50,000 mini servos a year each need one intermediate double gear that turns on a fixed 1.3 mm steel pin directly above the motor's pinion and takes 0.048 N m at stall. Taking its wheel's underside as z 0, a fixed hood of 6.2 mm diameter rises inside it to z 0.75, with a 2.4 mm thrust face at z 0.9 on which it runs. An acetal pinion of 10 teeth, module 0.3, shift 0.5, drives it 40:10 at 7.5 mm (z −0.3 to 1.85), and it drives, at 29:8 and on the same centres, a glass-filled PBT wheel of 29 teeth, module 0.4, shift −0.25 (z 2.0 to 4.6); a fixed boss above begins at z 5.05, and all runs in grease.

The hood stands where a solid wheel would be, so the wheel is cupped: 3.4 mm radius, which leaves 0.3 mm round the hood, and 0.9 mm deep down to the thrust face. A web of 0.8 mm remains above the cup and joins the 1.7 mm wide wheel to its pinion. The cup's inner corner has a 0.2 mm chamfer.

The 8-tooth pinion passes on about 28 N, too much for unfilled plastic at this size, so the gear is injection moulded in PA6-GF30. Its mates are acetal and PBT, so its teeth do not run on their own plastic.

The bore starts above the cup and is 4.0 mm long, with 0.04 mm play on the pin and a lead-in at its lower end. The gear ends at z 4.9, 0.15 mm under the boss. Three gate dimples lie in the wheel's underside, outside the cup.

The model, in CadQuery:

```python
"""Second gear."""

import math
import cadquery as cq

WALL = 0.85
ROOT_R = 0.2
PRESSURE_ANGLE, BACKLASH = 20, 0.06  # the teeth are thinned for it; the centres are not spread
# module, count, shift, tip, root; tip and root are radii
SECOND_WHEEL = (0.3, 40, -0.5, 6.15, 5.5)
SECOND_PINION = (0.4, 8, 0.5, 2.14, 1.25)
FIRST_FACE = 0.8
SECOND_FACE = 1.7
THIRD_FACE = 2.6
GAP = 0.2  # between mouldings that pass each other
WHEEL_GAP = 0.3
SHORT_PIN_D = 1.3
BORE_PLAY = 0.04
FIT = 0.1
GATE_R, GATE_DIMPLE_D, GATE_DIMPLE_H = 4.3, 1.2, 0.15  # the three gates of each gear on a pin lie sunk in its underside
Z_DECK_UNDER = 14
Z_DECK = Z_DECK_UNDER + WALL
Z_FIRST = Z_DECK + GAP
Z_SECOND = Z_FIRST + FIRST_FACE + WHEEL_GAP
Z_THIRD = Z_SECOND + SECOND_FACE + WHEEL_GAP
Z_OUTPUT = Z_THIRD + THIRD_FACE + WHEEL_GAP
Z_SECOND_TOP = Z_OUTPUT
CUP_R, WEB_T = 3.4, 0.8  # the second wheel is hollow over the hood
Z_HOOD_TOP = Z_SECOND + SECOND_FACE - WEB_T


def polar(radius, angle):
    return radius * math.cos(angle), radius * math.sin(angle)


def teeth(gear, z=0, tooth_at=0, gap_at=None):
    """Involute teeth with fully rounded roots: a tooth points along tooth_at, or a gap along gap_at."""
    module, count, shift, tip, root = gear
    alpha, step = math.radians(PRESSURE_ANGLE), 2 * math.pi / count
    base = module * count / 2 * math.cos(alpha)

    def roll(radius):
        return math.sqrt(max(radius ** 2 - base ** 2, 0))

    def half(radius):  # half a tooth, as an angle; under the base circle the flank is radial
        at_base = (math.pi / 2 + 2 * shift * math.tan(alpha) - BACKLASH / 2 / module) / count + math.tan(alpha) - alpha
        return at_base - roll(radius) / base + math.atan(roll(radius) / base)

    centre, gap = root, step / 2 - half(base)
    for _ in range(30):  # the root's round touches the root circle and both flanks
        radial = centre * math.cos(gap) < base
        round_r = centre * math.sin(gap) if radial else base * (step / 2 - half(centre))
        centre = root + round_r
    foot = centre * math.cos(gap) if radial else math.hypot(base, roll(centre) - round_r)
    flank = [math.hypot(base, roll(foot) + (roll(tip) - roll(foot)) * (k / 6) ** 0.7) for k in range(7)]
    first = math.radians(tooth_at) if gap_at is None else math.radians(gap_at) + step / 2
    plan = cq.Workplane("XY", origin=(0, 0, z)).moveTo(*polar(foot, first - half(foot)))
    for at in (first + k * step for k in range(count)):
        if radial:
            plan = plan.lineTo(*polar(base, at - half(base)))
        plan = (
            plan.spline([polar(r, at - half(r)) for r in flank])
            .lineTo(*polar(tip, at + half(tip)))
            .spline([polar(r, at + half(r)) for r in reversed(flank)])
        )
        if radial:
            plan = plan.lineTo(*polar(foot, at + half(foot)))
        plan = plan.threePointArc(polar(root, at + step / 2), polar(foot, at + step - half(foot)))
    return plan.close()


def turned(*points):
    """A body of revolution about the upright axis, from (radius, height) points."""
    return cq.Workplane("XZ").polyline(points).close().revolve(360, (0, 0, 0), (0, 1, 0))


def seat(diameter, z_mouth, z_floor, lead):
    """The room of a round seat, with a lead-in at its mouth."""
    r, way = diameter / 2, math.copysign(lead, z_floor - z_mouth)
    return turned((0, z_mouth), (r + lead, z_mouth), (r, z_mouth + way), (r, z_floor), (0, z_floor))


def bore(pin_d, z_low, z_high):
    """A gear's running bore, with a lead-in at the end that finds the pin."""
    return seat(pin_d + BORE_PLAY, z_low, z_high, FIT)


def gate_dimples():
    """Sinks for the gates' scars, in a gear's underside."""
    return cq.Workplane("XY").polarArray(GATE_R, 0, 360, 3).circle(GATE_DIMPLE_D / 2).extrude(GATE_DIMPLE_H)


z_thrust, height = Z_HOOD_TOP - Z_SECOND, Z_SECOND_TOP - Z_SECOND
result = (
    teeth(SECOND_WHEEL, gap_at=180)
    .extrude(SECOND_FACE)
    .union(teeth(SECOND_PINION, SECOND_FACE, 180).extrude(height - SECOND_FACE))
    .cut(turned((0, 0), (CUP_R, 0), (CUP_R, z_thrust - ROOT_R), (CUP_R - ROOT_R, z_thrust), (0, z_thrust)))
    .cut(bore(SHORT_PIN_D, z_thrust, height))
    .cut(gate_dimples())
)
```
